At the top of a ball server's spiral track, a player lays in 40 mm balls one after another. This piece receives them, starts them down the track and finishes the column. Loading is by hand, so expect pushes and the odd dropped ball.

Measured from the column's axis and the piece's foot:
- It pushes onto a spigot 10 mm high and 34 mm across, with six ribs to 34.5 mm and a notch 3.4 mm wide on the side where the track below ends, and must come off by hand.
- The column is 38.6 mm across.
- The track below ends with its rim 2 mm above the foot. Its trough has a 23.5 mm inner radius, centred 46.5 mm out and 2.9 mm above the rim, and rises 77 mm a turn, anticlockwise seen from above. A tab under its end, 6 mm wide and 44.5 to 50.5 mm out, reaches 4.5 mm under this piece's trough to back it; the tab's top is 20.85 mm below the foot.
- The full queue ends just below this piece.
- Room: 56 mm above the foot, 90 mm out from the axis.
- Balls must not roll off the upper end.

Yearly need: 50,000.

Since the full queue ends below it, this piece needs only enough trough to land a ball and send it down. I continue the spiral for 62 degrees and then close it with a round end like a spoon's. That end is half the trough's section turned about the trough's centre. It keeps rising at 0.22, close to the track's own slope, so a ball laid there rolls down and cannot leave at the back.

A short web ties the round end's lip to the column, where a hand is likely to push. Windows lighten trough and end.

The column is 23.5 mm high and closed at the top, with its edge rounded 1 mm. Inside, a bore with a 3 mm key fits the spigot, whose ribs grip it lightly.

It is moulded in ABS. Trough and round end don't overlap, so two mould halves suffice, with the parting following the helix and then the rising lip.

CAD program (build123d, mm):

```python
"""Track top."""

import math
from build123d import *

DRAFT = 0.6  # degrees, on the key and the web; the column and its bore have 1
TAPER, DEEP_TAPER = math.tan(math.radians(DRAFT)), math.tan(math.radians(1))
WALL = 1.8
COLUMN_R = 19.3
SOCKET_Z, SECTION_H, TOP_H, TOP_ROUND = 168, 38.5, 23.5, 1
SPIGOT_R = 17.2
SPIGOT_H = 10
SPIGOT_WALL = 1.8
KEY_W = 3
PITCH = 2 * SECTION_H
RIM_Z = 170  # height of the rim at the trough's lower end, where the foot is at SOCKET_Z
TROUGH_AT, TROUGH_R, TROUGH_RISE = 46.5, 23.5, 2.9  # centre, inner radius, and the centre's height over the rim
TROUGH_WALL, LIP_R, LIP_H = 2.1, 73.3, 1.6
OUTER_WINDOW, INNER_WINDOW, RIB_W = (54, 66.8), (29, 44), 6
SPOON_AT, SPOON_SLOPE = 62, 0.22  # degrees of trough before the top section's round end, and that end's rise


def sin(angle):
    return math.sin(math.radians(angle))


def cos(angle):
    return math.cos(math.radians(angle))


def polar(radius, angle, centre=(0, 0)):
    return centre[0] + radius * cos(angle), centre[1] + radius * sin(angle)


def turned(*points):
    """A solid of revolution about z through points (r, z)."""
    with BuildPart() as part:
        with BuildSketch(Plane.XZ):
            Polygon(*points, align=None)
        revolve(axis=Axis.Z)
    return part.part


def drafted(outline, z0, z1):
    """A prism on a sketch or a list of corners, which narrows from z0 to z1."""
    with BuildPart() as part:
        with BuildSketch(Plane.XY.offset(z0)):
            if isinstance(outline, list):
                Polygon(*outline, align=None)
            else:
                add(outline)
        extrude(amount=abs(z1 - z0), dir=(0, 0, math.copysign(1, z1 - z0)), taper=DRAFT)
    return part.part


def corners(x0, x1, y0, y1):
    return [(x0, y0), (x1, y0), (x1, y1), (x0, y1)]


def trough_point(radius, angle):
    """Radius and height over the rim of a point on the trough's arc; 0 is its bottom."""
    return TROUGH_AT + radius * sin(angle), TROUGH_RISE - radius * cos(angle)


def trough_at(radius, z, side=1):
    return TROUGH_AT + side * math.sqrt(radius**2 - (TROUGH_RISE - z) ** 2), z


def trough_section(spoon=False):
    """The trough's wall with its outer lip; on the inner side it runs into the column. For the spoon: the outer half."""
    inner, outer = TROUGH_R, TROUGH_R + TROUGH_WALL
    with BuildSketch() as sketch:
        with BuildLine():
            Line(trough_at(inner, 0), (LIP_R - 0.4, 0))
            ThreePointArc((LIP_R - 0.4, 0), (LIP_R, -LIP_H / 2), (LIP_R - 0.4, -LIP_H))
            Line((LIP_R - 0.4, -LIP_H), trough_at(outer, -LIP_H))
            if spoon:
                ThreePointArc(trough_at(outer, -LIP_H), trough_point(outer, 40), trough_point(outer, 0))
                Line(trough_point(outer, 0), trough_point(inner, 0))
                ThreePointArc(trough_point(inner, 0), trough_point(inner, 40), trough_at(inner, 0))
            else:
                ThreePointArc(trough_at(outer, -LIP_H), trough_point(outer, 0), trough_at(outer, -6.5, -1))
                Polyline(trough_at(outer, -6.5, -1), (COLUMN_R - 1, -4.6), (COLUMN_R - 1, -2.2), trough_at(inner, -3.5, -1))
                ThreePointArc(trough_at(inner, -3.5, -1), trough_point(inner, 0), trough_at(inner, 0))
        make_face()
    return sketch.sketch


def radial(angle):
    """The upright plane at that angle from a section's lower end, with its origin at the height of the rim."""
    return Plane(origin=(0, 0, RIM_Z - SOCKET_Z + PITCH * angle / 360), x_dir=(cos(angle), sin(angle), 0), z_dir=(sin(angle), -cos(angle), 0))


def wound(section, start, end):
    """A section swept along the spiral between two angles."""
    path = Edge.make_helix(PITCH, PITCH * (end - start) / 360, TROUGH_AT, center=radial(start).origin).rotate(Axis.Z, start)
    return Solid.sweep(radial(start) * section.face(), Wire([path]), is_frenet=True)


def windows(radii, ribs, centre=(0, 0), rounding=2):
    """Openings between two radii, from rib to rib."""
    with BuildSketch() as sketch:
        with Locations(centre):
            Circle(radii[1])
            Circle(radii[0], mode=Mode.SUBTRACT)
        fan = [polar(200, ribs[0] + (ribs[-1] - ribs[0]) * k / 4, centre) for k in range(5)]
        Polygon(centre, *fan, align=None, mode=Mode.INTERSECT)
        for angle in ribs:
            with Locations(centre):
                Rectangle(200, RIB_W + 2 * (angle in (0, 180)), rotation=angle, mode=Mode.SUBTRACT)
        fillet(sketch.vertices(), rounding)
    return sketch.sketch


def column_parting():
    """The slanted plane on which a column length parts, rising with its trough."""
    return Plane(origin=(0, 0, SECTION_H / 2), z_dir=(SECTION_H / 2 - 1.5, 0, COLUMN_R))


def column(height, rounding=0.0):
    """A solid column length, drafted both ways from its slanted parting line"""
    shift, middle = DEEP_TAPER * (SECTION_H / 2 - 1.5), SECTION_H / 2
    halves = []
    for way, radius, keep in ((1, COLUMN_R, Keep.TOP), (-1, COLUMN_R - 0.08, Keep.BOTTOM)):
        skin = Solid.make_cone(radius + way * DEEP_TAPER * middle, radius - way * DEEP_TAPER * (height - middle), height, Plane(origin=(-way * shift, 0, 0)))
        if rounding:
            skin = skin.fillet(rounding, [skin.edges().sort_by(Axis.Z)[-1]])
        halves.append(skin.rotate(Axis((-way * shift, 0, 0), (0, 0, 1)), -90).split(column_parting(), keep))
    return halves[0] + halves[1]


def column_bore(height):
    """The room in a column length, with the key at +x"""
    top = height - WALL
    with BuildPart() as part:
        add(turned((0, 0), (SPIGOT_R + 0.3, 0), (SPIGOT_R - DEEP_TAPER * 0.4, 0.4), (SPIGOT_R - DEEP_TAPER * top, top), (0, top)).rotate(Axis.Z, -90))
        half = KEY_W / 2 + TAPER * (top - SPIGOT_H)
        add(drafted(corners(SPIGOT_R - SPIGOT_WALL + 0.3, SPIGOT_R + 2, -half, half), top, 1), mode=Mode.SUBTRACT)
    return part.part


def under_column():
    """Room for the column length below, round which the trough's lower end hangs."""
    return Solid.make_cylinder(COLUMN_R + 0.15, 30, Plane(origin=(0, 0, -30), x_dir=(0, -1, 0)))


def spoon(section):
    """The track's round end: a section turned half round the trough's centre, and still rising."""
    flat = Solid.revolve(Plane.XZ * Pos(-TROUGH_AT, 0) * section.face(), 180, Axis.Z)
    rising = flat.transform_geometry(Matrix([[1, 0, 0, 0], [0, 1, 0, 0], [0, SPOON_SLOPE, 1, 0], [0, 0, 0, 1]]))
    return Location((*polar(TROUGH_AT, SPOON_AT), radial(SPOON_AT).origin.Z), SPOON_AT) * rising


end = polar(TROUGH_AT, SPOON_AT)
with BuildPart() as part:
    add(wound(trough_section(), 0, SPOON_AT))
    add(spoon(trough_section(spoon=True)))
    # A web ties the round end's lip to the column
    with Locations(Location((0, 0, radial(SPOON_AT).origin.Z), SPOON_AT)):
        add(drafted(corners(COLUMN_R - 1.5, COLUMN_R + 3.4, -1, 3), 0.8, -6))
    with BuildSketch(Plane.XY.offset(-30)):
        add(windows(OUTER_WINDOW, (0, 42, SPOON_AT + 7)))
        add(windows(INNER_WINDOW, (0, 45)))
        add(windows((9, OUTER_WINDOW[1] - TROUGH_AT), (SPOON_AT + 30, SPOON_AT + 110), end, 1.5))
    extrude(amount=90, mode=Mode.SUBTRACT)
    add(under_column(), mode=Mode.SUBTRACT)
    add(column(TOP_H, TOP_ROUND))
    add(column_bore(TOP_H), mode=Mode.SUBTRACT)

result = part.part
```
